Three bushings in a row, 88 mm apart, must be held on their O-rings against the end wall of a gas tank, each with about 1 kN from its seal and 180 N from the gas, and each carrying up to 630 A at 50 Hz. Their flanges are 84 mm in diameter and 12 thick, with a 1 mm edge radius and a 70 mm collar standing out beyond; eight M6 studs with 12 mm spacers rise from the wall at 44 and 124 mm to either side of the middle bushing and 36 above and below the row. A cabinet panel surrounds the place with an opening of 274 x 98 mm, and 2,000 sets are built a year, for indoor use.

One plate for all three bushings saves parts, but it then forms closed rings round conductors that carry alternating current. In ordinary steel these would be magnetic and heat up. Austenitic 304 avoids that and does not rust.

The plate is 268 x 92 mm and passes the panel's opening with 3 mm all round. Three holes of 70.5 mm fit over the collars, so the plate bears on a ring nearly 6 mm wide of each flange. Between two holes 17.5 mm of metal remain.

The load is about 3 x 1.18 = 3.5 kN. The four inner studs each serve two bushings and take the most: 560 N by simple levers, and up to 650 N as the plate runs on stiffly over them. The four outer ones take 325 N or less. Even 650 N is only some 32 N/mm² in an M6 stud. With studs on both sides of every bushing, 3 mm thickness is enough. The stud holes are 6.6 mm.

It is laser-cut and then tumbled, because hands come near its edges when another unit is joined.

The part in build123d (millimetres):

```python
"""Extension clamp plate."""

from functools import cache
from build123d import *

BUS_PITCH = 88
CLAMP_T = 3
CLAMP_STUD = 36
COLLAR_D = 70
CUT = Mode.SUBTRACT
CLEAR = {3: 3.4, 4: 4.5, 5: 5.5, 6: 6.6, 8: 9, 10: 11}


def pair(x, y=0):
    return [(-x, y), (x, y)]


def clamp_studs(pitch):
    return [(s * x, y) for s in (-1, 1) for x in (pitch / 2, pitch + CLAMP_STUD) for y in (-CLAMP_STUD, CLAMP_STUD)]


def raised(sketch, z0, z1, on=Plane.XY, mode=Mode.ADD, draft=0):
    """A sketch extruded from z0 to z1 above a plane."""
    extrude(on.offset(z0) * sketch, abs(z1 - z0), dir=on.z_dir * (1 if z1 > z0 else -1), taper=draft, mode=mode)


def rounds(d, z0, z1, at=((0, 0),), on=Plane.XY, mode=Mode.ADD):
    with Locations(*(on.location * Pos(x, y, (z0 + z1) / 2) for x, y in at)):
        Cylinder(d / 2, abs(z1 - z0), mode=mode)


def holes(d, z0, z1, at=((0, 0),), on=Plane.XY):
    rounds(d, z0, z1, at, on, CUT)


def outline(points, r=0):
    """A polygon with all corners rounded by r; a third number rounds that corner alone."""
    corners = [p[:2] for p in points]
    area = sum(a[0] * b[1] - b[0] * a[1] for a, b in zip(corners, corners[1:] + corners[:1]))
    with BuildSketch() as s:
        Polygon(*(corners if area > 0 else corners[::-1]), align=None)
        if r:
            fillet(s.vertices(), r)
        for x, y, radius in (p for p in points if len(p) > 2):
            fillet(s.vertices().sort_by_distance((x, y, 0))[0], radius)
    return s.sketch


def oblong(x, y, r=0):
    return outline([(x[0], y[0]), (x[1], y[0]), (x[1], y[1]), (x[0], y[1])], r)


def centred(wide, high, r=0, at=(0, 0)):
    return oblong((at[0] - wide / 2, at[0] + wide / 2), (at[1] - high / 2, at[1] + high / 2), r)


def clamp_plate(pitch):
    """Holds three flanges on their O-rings; austenitic, so that it makes no magnetic ring."""
    with BuildPart() as p:
        raised(centred(2 * pitch + 92, 92, 8), 0, CLAMP_T)
        holes(COLLAR_D + 0.5, 0, CLAMP_T, pair(pitch) + [(0, 0)])
        holes(CLEAR[6], 0, CLAMP_T, clamp_studs(pitch))
    return p.part


@cache
def make_extension_clamp_plate():
    return clamp_plate(BUS_PITCH)


result = make_extension_clamp_plate()
```
